To draw a tape cartridge out of its slot, a robot's pusher carries a passive finger that hooks the notch in the cartridge's left side. The finger swings on a 5 mm acetal post, 4.7 mm high, under a 7 mm washer; the post's axis and the pusher's top face are the datum. The cartridge's side lies 5.5 mm left of the axis, and the notch's bearing face 18.5 mm ahead of it, when the pusher's pad is against the cartridge's back. The cartridge's own corner must open the finger as the pusher advances, and a spring shuts it, pulling to the right with 2.8 to 3.7 N along a line 5.2 mm ahead of the axis and 7.1 mm up. A 3 mm wide stop on the pusher, its round end centred 8.4 mm right of the axis and 2.4 mm ahead, holds the shut finger from behind. The hook must hold 30 N, yet come free when the pusher steps 3.5 mm to the left. The cover is 15.5 mm up. 3,000 fingers a year, unlubricated.

The finger must slide on the cartridge's corner and on its post without grease, so I mould it in acetal, 4.4 mm thick and parted at its flat underside. The post is acetal too, and plain acetal running dry on itself squeaks and wears, so the finger must be moulded in a PTFE-filled grade.

The hook reaches 2.4 mm past the cartridge's side, so the 3.5 mm step frees it with 1.1 mm over. In front of the hook a ramp, 4 mm across in 6 mm, lets the corner push the finger aside. The spring acts 5.2 mm from the axis and the hook 20 mm, so the shut finger presses with only 2.8 x 5.2/20 = 0.7 N.

The axis lies to the right of the hook. A pull therefore swings the hook further into the notch, and the weak spring never has to hold the load.

The same arc sets how far ahead the hook stands. With its face level with the notch's, at 18.5 mm, the tip, 3.1 mm left of the axis, would come off the cartridge's side only √(18.5² + 3.1² - 5.5²) = 17.9 mm ahead, 0.6 mm short of the notch's face, and the pad lets the pusher go no further. So the hook's face lies 20 mm ahead of the axis, and the tip enters at √(20² + 3.1² - 5.5²) = 19.5 mm, 1 mm past the notch's face. The pusher draws back 1.5 mm before the hook bears, and the cartridge rides that much further ahead of the pad.

The neck is 3.1 mm wide. With 30 N acting 3.35 mm off its middle it sees about 17 MPa, low for acetal. But a sharp inner corner between neck and hook can treble that to about 50 MPa, too close to where acetal yields for a load that returns. The corner therefore has a 0.5 mm radius, which fits in the 0.6 mm between the neck and the cartridge. At a sixth of the neck's width it about doubles the 17 MPa, to 34 MPa, a third below the 50 MPa or so at which a PTFE-filled acetal yields. A short tail carries a 2.4 mm peg for the spring, which ends 0.4 mm under the cover, so the spring's hook cannot climb off. The bore is 5.25 mm.

The model, in FreeCAD:

```python
"""Finger. The cartridge's corner turns it aside, and it drops into the side notch; its pivot lies inboard of the hook, so a pull tightens it.
To let go, the pusher steps toward the finger's side at full reach, where the cartridge is 6 mm clear of the robot's mouth.
The post's axis stands at x = -47.2, y = 34, and the pusher's top face at z = 29.9. Left is -x and ahead is -y, as seen by one who faces the pusher"""

import math
import FreeCAD as App
import Part
from FreeCAD import Vector

DRAFT, RIB_DRAFT = 1, 0.6
COVER_UNDER = 45.4
MOUTH = -79
CARTRIDGE_WIDE, CARTRIDGE_DEEP = 105.4, 102  # LTO (ECMA-319), across its label and along its way in
SLEEVE, CARTRIDGE_REAR = CARTRIDGE_WIDE / 2 + 0.5, MOUTH + CARTRIDGE_DEEP
FINGER_AT = (-47.2, 34)
FINGER_PIVOT = 5
FINGER_Z = 30
FINGER_THICK = 4.4
FINGER_REACH = 9  # from the pusher's pad to the hook's face, 1.5 past the notch's, so that the tip's arc ends in the notch
NECK_ROUND = 0.5  # stays inside the 0.6 between the neck and the cartridge
BEND_ROUND = 0.002  # all but sharp at the bottom; the draft widens it toward the top
FINGER_PEG = (-41.2, 28.8)
PEG_D = 2.4
PEG_TOP = COVER_UNDER - 0.4  # the cover keeps the spring's hooks on their pegs


def arm_outline(corners, inset, z):
    """Draws the arm's outline, moved inward by inset. Corners run counterclockwise as (x, y, round); only inner corners are rounded."""
    points = [Vector(x, y, z) for x, y, _ in corners]
    stops = []
    for i, point in enumerate(points):
        before = (point - points[i - 1]).normalize()
        after = (points[(i + 1) % len(points)] - point).normalize()
        n1, n2 = Vector(-before.y, before.x, 0), Vector(-after.y, after.x, 0)
        corner = (n1 + n2) * (1 / (1 + n1.dot(n2)))
        radius = corners[i][2]
        if radius:
            centre = point - corner * radius
            middle = (n1 + n2).normalize()
            stops.append([centre + n * (radius + inset) for n in (n1, middle, n2)])
        else:
            stops.append([point + corner * inset])
    edges = []
    for i, stop in enumerate(stops):
        edges.append(Part.LineSegment(stops[i - 1][-1], stop[0]).toShape())
        if len(stop) == 3:
            edges.append(Part.Arc(*stop).toShape())
    return Part.Wire(edges)


def slot_outline(start, end, radius, z):
    a, b = Vector(*start, z), Vector(*end, z)
    along = (b - a).normalize() * radius
    side = Vector(-along.y, along.x, 0)
    return Part.Wire([
        Part.LineSegment(a - side, b - side).toShape(),
        Part.Arc(b - side, b + along, b + side).toShape(),
        Part.LineSegment(b + side, a + side).toShape(),
        Part.Arc(a + side, a - along, a - side).toShape(),
    ])


def rod(centre, d, start, end, draft):
    """Raises a round rod from start to end; it narrows toward end."""
    height = end - start
    return Part.makeCone(d / 2, d / 2 - height * math.tan(math.radians(draft)), height, Vector(*centre, start))


inside, outside, hook = -SLEEVE - 0.1, -SLEEVE - 3.2, CARTRIDGE_REAR - FINGER_REACH
top = FINGER_Z + FINGER_THICK
inset = FINGER_THICK * math.tan(math.radians(DRAFT))

# The inner corner between neck and hook bears the pull; it is rounded here, since the draft leaves no edge there to round
corners = [
    (FINGER_AT[0] - 2, FINGER_AT[1] + 2.5, 0),
    (outside, FINGER_AT[1] - 5.5, 0),
    (outside, hook, 0),
    (inside - 2.2, hook - 7, 0),
    (inside - 1, hook - 7, 0),
    (inside + 3, hook - 1, 0),
    (inside + 3, hook, 0),
    (inside, hook, NECK_ROUND),
    (inside, FINGER_AT[1] - 8, BEND_ROUND),
    (FINGER_AT[0] + 1, FINGER_AT[1] - 3, 0),
]
arm = Part.makeLoft([arm_outline(corners, 0, FINGER_Z), arm_outline(corners, inset, top)], True, True)
hub = rod(FINGER_AT, FINGER_PIVOT + 4, FINGER_Z, top, DRAFT)
tail = Part.makeLoft([slot_outline(FINGER_AT, FINGER_PEG, 2.2, FINGER_Z),
                      slot_outline(FINGER_AT, FINGER_PEG, 2.2 - inset, top)], True, True)
peg = rod(FINGER_PEG, PEG_D, top, PEG_TOP, RIB_DRAFT)
pivot = Part.makeCylinder((FINGER_PIVOT + 0.25) / 2, FINGER_THICK, Vector(*FINGER_AT, FINGER_Z))

result = arm.multiFuse([hub, tail, peg]).cut(pivot).removeSplitter()
Part.show(result)
```
